Two welded rings join the three storeys of a lift tower. This part is the side rail of such a ring: two in each, 160 a year for 40 towers. It also holds the upright guides of the lifting chains.

Measure from the middle of its outer face, which lies against the inside of the posts. The ends are welded to corner angles 1,192 mm apart.

The guards above and below the joint are screwed on with M6 from outside, 535 mm either side of the middle and 30 mm above and below the centre line.

The guides' brackets lie flat, 80 mm above the centre line on the lower ring and 80 mm below it on the upper. Each has two M6 screws, 23 mm in from the outer face: at 438 and 402 mm toward the front, and at 286 and 322 mm toward the rear.

Allow 200 N crosswise at each guide. One part for left and right, please.

The brackets need level faces 80 mm from the centre line, and the guards need an upright one. A channel 160 mm high offers both, and its flanges become the brackets' seats. Flanges 40 mm deep leave 17 mm beyond the screws.

I fold it from 3 mm S235 after laser cutting, then drill it. The powder coat waits until the ring is welded, because it would burn and spoil the seams. With 200 N at each guide, the moment across the flanges is about 53 N m. The section modulus that way is about 2,200 mm³ at the screw holes, so 24 MPa.

All screws go into M6 clinch nuts in 8.7 mm holes: four in the web, one for each guard screw, and four in each flange. Only one flange carries brackets in any one place. With both drilled, the rail can be turned over for the other side and used in either ring, so four places share one drawing.

CAD program (CadQuery, mm):

```python
"""Joint side member.

The origin is the middle of its outer face. Its length lies on Z, with the tower's front toward -Z; its height lies on X, and its flanges point along Y into the tower.
"""

import cadquery as cq

WIDTH, DEPTH = 1090, 1460
HALF = WIDTH / 2
POST_T = 4
CORNER_SIDE = 130
SHEET_T, CHANNEL_FLANGE, TALL_CHANNEL = 3, 40, 160
SIDE_SPAN = DEPTH - 2 * (POST_T + CORNER_SIDE)
GUARD_FACE = 50
GUARD_GAP = 5
SIDE_PANEL = 1120
PITCH = 19.05
SPAN_LINKS = 38
SPAN = SPAN_LINKS * PITCH
RISE_Y = 310
BRACKET_SCREW_X = 518
BRACKET_PITCH = 36
CLINCH_HOLE = 8.7


def both(size, middle=0):
    return middle - size / 2, middle + size / 2


def channel(web, flange, t, r, length):
    """A folded channel: back on the X axis, flanges along Y."""
    outside = (
        cq.Workplane("XY")
        .box(web, flange, length, centered=(True, False, True))
        .edges("|Z and <Y")
        .fillet(r + t)
    )
    inside = (
        cq.Workplane("XY", origin=(0, t, 0))
        .box(web - 2 * t, flange, length, centered=(True, False, True))
        .edges("|Z and <Y")
        .fillet(r)
    )
    return outside.cut(inside)


BRACKET_STATIONS = [y - DEPTH / 2 for rise in (RISE_Y, RISE_Y + SPAN) for y in both(BRACKET_PITCH, rise)]
web = TALL_CHANNEL
length = SIDE_SPAN

# Holes for M6 clinch nuts
panel_holes = (
    cq.Workplane("XZ")
    .rarray(GUARD_FACE + 2 * GUARD_GAP, SIDE_PANEL - GUARD_FACE, 2, 2)
    .circle(CLINCH_HOLE / 2)
    .extrude(-SHEET_T)
)
flange_holes = (
    cq.Workplane("YZ")
    .pushPoints([(HALF - POST_T - BRACKET_SCREW_X, z) for z in BRACKET_STATIONS])
    .circle(CLINCH_HOLE / 2)
    .extrude(web / 2, both=True)
)

result = (
    channel(web, CHANNEL_FLANGE, SHEET_T, SHEET_T, length)
    .cut(panel_holes)
    .cut(flange_holes)
)
```
